Seven hinged belt arms lift panels off a roller table together. One steel tube under them all does the lifting, and a lug on each arm holds that tube.

The arm is an aluminium profile, 63 mm high and 30 mm wide. Its side face has two M8 threads on the centreline, 44 mm apart; take the point midway as datum. The tube is 25 mm in diameter and runs square to the arm, 62 mm below the datum. It is slid in from the end through all seven lugs, and must then stay where it is.

A belt 20 mm wide returns under the middle of the arm, 32 to 35 mm below the centreline, and must not be touched.

One lug may take the push of a whole air cylinder, 480 N upward. With seven to a machine, we use 420 a year.

A flat plate on the arm's side passes the belt with 5 mm to spare, so no bend is needed. It is laser-cut from S235 and zinc-plated.

Its top is 70 mm wide, for two 9 mm holes at 44 mm. Below, it narrows to 46 mm and runs down round the tube, with 10 mm corner radii.

The bore is 25.3 mm. The 0.3 mm of play lets one tube pass seven lugs that never line up exactly. An M5 set screw, tapped in from the plate's edge, then holds the tube.

That thread sets the thickness: in 9.5 mm plate it leaves 2.3 mm of steel on each side. Strength doesn't decide it. The tube pushes up into the 46 mm neck above the bore, where 480 N makes only 480/(46 x 9.5) = 1.1 MPa.

The model, in CadQuery:

```python
"""Arm lug."""

import cadquery as cq

T10 = 9.53
CLEAR = {4: 4.5, 5: 5.5, 6: 6.6, 8: 9, 10: 11, 12: 13.5, 16: 17.5, 20: 22}
LUG_AT = (1015, -62)
LIFT_BAR_D = 25


def span(size, middle=0):
    return middle - size / 2, middle + size / 2


LUG_SCREWS = span(44, LUG_AT[0])
LUG_R, LUG_BORE = 23, LIFT_BAR_D + 0.3


def make_arm_lug():
    """Hangs past the belt's lower run, and holds the lift bar."""
    drop = LUG_AT[1]
    cross_hole = cq.Workplane("YZ", origin=(0, drop, T10 / 2)).circle(5 / 2).extrude(-LUG_R)
    return (
        cq.Workplane("XY")
        .polyline([(-35, 14), (-35, -14), (-LUG_R, -35), (-LUG_R, drop - LUG_R), (LUG_R, drop - LUG_R), (LUG_R, -35), (35, -14), (35, 14)])
        .close()
        .extrude(T10)
        .edges("|Z")
        .fillet(10)
        .faces(">Z")
        .workplane(origin=(0, 0, 0))
        .pushPoints([(x - LUG_AT[0], 0) for x in LUG_SCREWS])
        .hole(CLEAR[8])
        .faces(">Z")
        .workplane(origin=(0, drop, 0))
        .hole(LUG_BORE)
        .cut(cross_hole)
    )


result = make_arm_lug()
```
